The rod of a 16 mm air cylinder turns a furnace shutter by a crank. Please design the fork that joins the rod to the crank's pin.

Take the pin's axis as datum. The rod comes from behind, square to the pin, and ends in an M5 thread. The pin is 4.96 mm thick. The crank's tongue is 6 mm thick and 12 mm wide, with a round end about the pin. It may sit 0.2 mm high or low. Measured from the rod's forward direction, the tongue points 60° to the side when the shutter is parked and 133° when it is closed, so by then it leans back over the rod.

At 0.6 MPa the rod pushes with 121 N and pulls with 109 N. A switch cam turns 9 mm above the rod's axis. The part works in a clean room, where paint, zinc and bare copper alloys are barred. Yearly number: 120.

The tongue leans back over the rod at the end of the stroke, and that sets the shape. At 133° its edge reaches 13.8 mm behind the pin at the side of a 12 mm wide fork. A throat shallower than that would be struck. This one is 16.5 mm deep and clears the tongue by 2 mm.

The fork is milled from 304, which needs no coating, as a block 12 x 12 x 31 mm. Its top is 6 mm above the rod's axis, 3 mm under the cam. The slot is 7 mm high, so the 6 mm tongue has 0.5 mm above and below, more than the 0.2 mm by which it may be off.

That leaves two cheeks 2.5 mm thick. Beside the 5 mm pin hole they carry 109 N / (2 x 2.5 x 7 mm) = 3 MPa, so strength decides nothing here. Behind the throat 8.5 mm of solid metal holds the M5 thread. The front corners are cut by 2 mm.

CAD program (CadQuery, mm):

```python
"""Clevis."""

import cadquery as cq

PIN_D = 5
CLEVIS_W = 12
CLEVIS_BACK = 25
CLEVIS_NOSE = 6
CLEVIS_THROAT = 16.5
CLEVIS_GAP = 7

clevis = (
    cq.Workplane("XY")
    .box(CLEVIS_BACK + CLEVIS_NOSE, CLEVIS_W, CLEVIS_W, centered=(False, True, True))
    .translate((-CLEVIS_BACK, 0, 0))
    .edges("|Z and >X")
    .chamfer(2)
)

throat = (
    cq.Workplane("XY")
    .box(CLEVIS_THROAT + CLEVIS_NOSE, CLEVIS_W, CLEVIS_GAP, centered=(False, True, True))
    .translate((-CLEVIS_THROAT, 0, 0))
)
clevis = clevis.cut(throat)

pin_hole = cq.Workplane("XY").circle(PIN_D / 2).extrude(CLEVIS_W, both=True)
clevis = clevis.cut(pin_hole)

rod_hole = (
    cq.Workplane("YZ", origin=(-CLEVIS_BACK, 0, 0))
    .circle(5 / 2)
    .extrude(CLEVIS_BACK - CLEVIS_THROAT)
)
clevis = clevis.cut(rod_hole)

result = clevis
```
